- Second rib of a drone's detachable outer wing, 240 a year.
- Datum: chord plane z = 0, y forward, in mm.
- Section: 12% thick, 3% camber, leading edge at y = 119.5, trailing edge at -157.5. Skins 0.7 above, 1.0 below.
- A 20 mm joiner tube passes at (30, 6) and an 8 mm locating pin at (-50, 6). The pin must fit the other wing half's socket, whose spacing varies slightly. They share a twist of up to 4 N·m.
- Seven foam webs, 3 thick, cross at y = 72, 45, 15, -9, -32, -60 and -96. They go in from above.
- A 4 mm strip behind the leading edge, centred at z = 0.4, goes in from the front.
- Leads pass along the span between the webs.
- A 5 mm guide tube crosses slightly askew at (-111.6, 4.2).

A flat rib with many accurate holes is laser work, and 2 mm plywood glues well to skins, tubes and foam. Twist puts about 50 N on the pin (4 N·m over 80 mm), or 3 MPa on the plywood.

The joiner's hole is 20.1 mm, for glue. The pin's is a slot, 9 mm along the chord and 8.1 high. The pin is glued while the wing is plugged on, so it takes its spacing from the real socket yet can't move up or down.

Seven slots, open at the top, take the webs. They cut only the upper 35% of the depth there, and the webs are notched below to match. The nose is cut back and slotted for its strip.

Three 14 mm holes lie between webs, with about 3 mm or more of plywood to the slots; the middle one carries the aileron servo's lead. The guide's hole is 0.3 mm longer than high, for its skew.

The model, in build123d:

```python
"""Joiner rib."""

import math
from bisect import bisect
from functools import cache
from build123d import *

SPAN = 2998
BOND = 0.15  # between a shell and the ribs inside it
THIN_PLY = 2
THICK_PLY = 4
CAMBER, THICKNESS, EDGE_HALF = 0.03, 0.12, 0.5  # NACA 3412 with a 1 mm trailing edge
UPPER_SKIN, LOWER_SKIN, CENTRE_LOWER_SKIN = 0.7, 1.0, 0.7  # the outer wings are laid down on their undersides
WING_LE, WING_TE = 122, -160
WING_ROWS = [  # x, leading edge, trailing edge
    (480, WING_LE, WING_TE), (630, 120, -158), (775, 116, -153), (910, 109, -146), (1030, 102, -138), (1140, 94, -129), (1235, 85, -120),
    (1312, 75, -112), (1372, 62, -105), (1417, 47, -100), (1450, 31, -96), (1472, 15, -93), (1488, -3, -91), (SPAN // 2, -22, -89),
]
SPAR_Y, REAR_SPAR_Y, SPAR_Z = 30, -50, 6
JOINER_D = 20
PIN_D = 8
GLUE = 0.1  # play on the diameter of a tube that is bonded or plugged in
JOINER_RIB_X = 650
TIP_RIB_X = 1405
WEB, WEB_LAP = 3, 0.35  # foam webs along the span tie the skins together; they cross the ribs in slots of this share of the height
WEB_ROWS = [(72, 495, 1150), (45, 495, 1285), (15, 495, 1290), (-9, 495, 1290), (-32, 498, 1290), (-60, 495, 1150), (-96, 495, 785)]  # y, and from x to x in the outer wing
WEB_Y = [y for y, *_ in WEB_ROWS]
CHANNEL_Y, CHANNEL_D = (58.5, 3, -20.5), 14  # the leads run between the webs, through holes in the ribs
NOSE_BACK = 7.5
NOSE_SLOT = 3.8
NOSE_Z = {CENTRE_LOWER_SKIN: 0.1, LOWER_SKIN: 0.4}  # it lies midway between the skins
PIN_GUIDE_D = 5
AILERON_START = (791, -100.5, 4.2)
AILERON_SWEEP = 4.5
SLOT_PLAY = 0.15


def evened(rows, count):
    """Rows at even steps, on curves that pass through the given ones without overshoot."""
    steps = [math.hypot(b[0] - a[0], max(abs(v - u) for u, v in zip(a[1:4], b[1:4]))) for a, b in zip(rows, rows[1:])]
    rates = [[(v - u) / h for u, v in zip(a, b)] for a, b, h in zip(rows, rows[1:], steps)]
    slopes = [rates[0], *([2 * p * q / (p + q) if p * q > 0 else 0 for p, q in zip(a, b)] for a, b in zip(rates, rates[1:])), rates[-1]]
    out = []
    for i in range(count):
        s, k = i * sum(steps) / (count - 1), 0
        while k < len(steps) - 1 and s > steps[k]:
            s, k = s - steps[k], k + 1
        t, h = s / steps[k], steps[k]
        out.append([(1 + 2 * t) * (1 - t) ** 2 * a + t * (1 - t) ** 2 * h * p + t * t * (3 - 2 * t) * b + t * t * (t - 1) * h * q for a, b, p, q in zip(rows[k], rows[k + 1], slopes[k], slopes[k + 1])])
    return out


def foil_point(s, chord, thickness, camber, inset=0.0):
    """A point of a NACA four-digit section, from its leading edge: s runs from -1 (trailing edge, below) to 1 (above)."""

    def at(s):
        u = s * s
        mean = camber * ((0.8 * u - u * u) / 0.16 if u < 0.4 else (0.2 + 0.8 * u - u * u) / 0.36)
        half = 5 * thickness * (0.2969 * s + math.copysign(u, s) * (-0.126 - 0.3516 * u + 0.2843 * u**2 - 0.1036 * u**3))
        return Vector(0, -chord * u, chord * (mean + half) + EDGE_HALF * s * u)

    way = (at(s + 1e-4) - at(s - 1e-4)).normalized()
    return at(s) + Vector(0, -way.Z, way.Y) * inset


def foil(x, le, te, thickness, camber=CAMBER, inset=(0, 0), back=1.0):
    """A closed section across X, set in by (above, below), and ending at the share back of its chord."""
    spots = [k / 12 * math.sqrt(back) for k in range(-12, 13)]
    depth = lambda s: inset[1] + (inset[0] - inset[1]) * min(max(s * 6 - 0.3, 0), 1)
    points = [Vector(x, le, 0) + foil_point(s, le - te, thickness, camber, depth(s)) for s in spots]
    return Wire([Edge.make_spline(points, parameters=list(range(25))), Edge.make_line(points[-1], points[0])])


WING_STATIONS = evened(WING_ROWS, 40)


def lower_skin(x):
    return LOWER_SKIN if x >= WING_ROWS[0][0] else CENTRE_LOWER_SKIN


def rib_foil(x, le=WING_LE, te=WING_TE):
    """The section that a rib fills, one bond line inside both skins."""
    return foil(x, le, te, THICKNESS, CAMBER, (UPPER_SKIN + BOND, lower_skin(x) + BOND), 0.9)


def wing_edges(x):
    """The leading and trailing edge at x."""
    k = max(bisect([row[0] for row in WING_STATIONS], x), 1)
    (x0, *inner), (x1, *outer) = WING_STATIONS[k - 1 : k + 1]
    return [a + (b - a) * max(x - x0, 0) / (x1 - x0) for a, b in zip(inner, outer)]


def foil_search(ahead, side, *section):
    """The point of a section's upper (1) or lower (-1) side at which ahead(point) stops holding."""
    low, high = 0, 1
    while high - low > 1e-5:
        point = foil_point(side * (s := (low + high) / 2), *section)
        low, high = (s, high) if ahead(point) else (low, s)
    return point


def web_limits(x, y):
    """The lowest and highest z of a web at this place, one bond line inside both skins."""
    le, te = wing_edges(x)
    height = lambda face, side, skin: foil_search(lambda p: le + p.Y > face, side, le - te, THICKNESS, CAMBER, skin + BOND).Z
    faces = (y - WEB / 2, y + WEB / 2)
    return max(height(face, -1, lower_skin(x)) for face in faces), min(height(face, 1, UPPER_SKIN) for face in faces)


def web_lap(x, y):
    """Where a web crosses a rib, the web is whole above this z, and the rib below it."""
    low, high = web_limits(x, y)
    return round(high - WEB_LAP * (high - low), 1)


@cache
def outer_wing_core():
    return Solid.make_loft([rib_foil(*row) for row in WING_STATIONS if row[0] < TIP_RIB_X + 40])


def cut_face(solid, plane):
    """The section of a body, in the plane's own coordinates."""
    return plane.to_local_coords((solid & Face.make_rect(4000, 4000, plane)).faces()[0])


def nose_cut(outline, z):
    """What a rib's nose gives up to the strip behind the leading seam: its tip, and a slot."""
    with BuildSketch() as nose:
        with Locations((outline.bounding_box().max.X + UPPER_SKIN + BOND - NOSE_BACK - 0.1, z)):
            Rectangle(20, THICK_PLY + SLOT_PLAY, align=(Align.MIN, Align.CENTER))
            with Locations((NOSE_SLOT, 0)):
                Rectangle(20, 40, align=(Align.MIN, Align.CENTER))
    return nose.sketch


def web_slots(x, webs):
    """The slots in which the webs at these y drop into the rib at x."""
    with BuildSketch() as slots:
        with Locations([(y, web_lap(x, y)) for y in webs]):
            Rectangle(WEB + SLOT_PLAY, 30, align=(Align.CENTER, Align.MIN))
    return slots.sketch


def outer_rib_outline(x, thickness):
    section = cut_face(outer_wing_core(), Plane.YZ.offset(x + thickness / 2))
    with BuildSketch() as outline:
        add(section)
        if x < TIP_RIB_X:
            add(nose_cut(section, NOSE_Z[LOWER_SKIN]), mode=Mode.SUBTRACT)
    return outline.sketch


def hinge_y(x, ahead=0.0):
    """The y at x of a line that runs this far ahead of the aileron's hinge."""
    sweep = math.radians(AILERON_SWEEP)
    return AILERON_START[1] + (x - AILERON_START[0]) * math.tan(sweep) + ahead / math.cos(sweep)


def pin_slot():
    """The locating pin is bonded in it while the wing is plugged on, which sets its distance from the joiner."""
    with BuildSketch() as slot:
        with Locations((REAR_SPAR_Y, SPAR_Z)):
            SlotOverall(PIN_D + 1, PIN_D + GLUE)
    return slot.sketch


with BuildPart() as rib:
    with BuildSketch(Plane.YZ):
        add(outer_rib_outline(JOINER_RIB_X, THIN_PLY))
        add(pin_slot(), mode=Mode.SUBTRACT)
        with Locations((SPAR_Y, SPAR_Z)):
            Circle((JOINER_D + GLUE) / 2, mode=Mode.SUBTRACT)
        add(web_slots(JOINER_RIB_X, WEB_Y), mode=Mode.SUBTRACT)
        with Locations([(y, SPAR_Z) for y in CHANNEL_Y]):
            Circle(CHANNEL_D / 2, mode=Mode.SUBTRACT)
        with Locations((hinge_y(JOINER_RIB_X), AILERON_START[2])):
            SlotOverall(PIN_GUIDE_D + 0.4, PIN_GUIDE_D + GLUE, mode=Mode.SUBTRACT)
    extrude(amount=THIN_PLY / 2, both=True)

result = rib.part
```
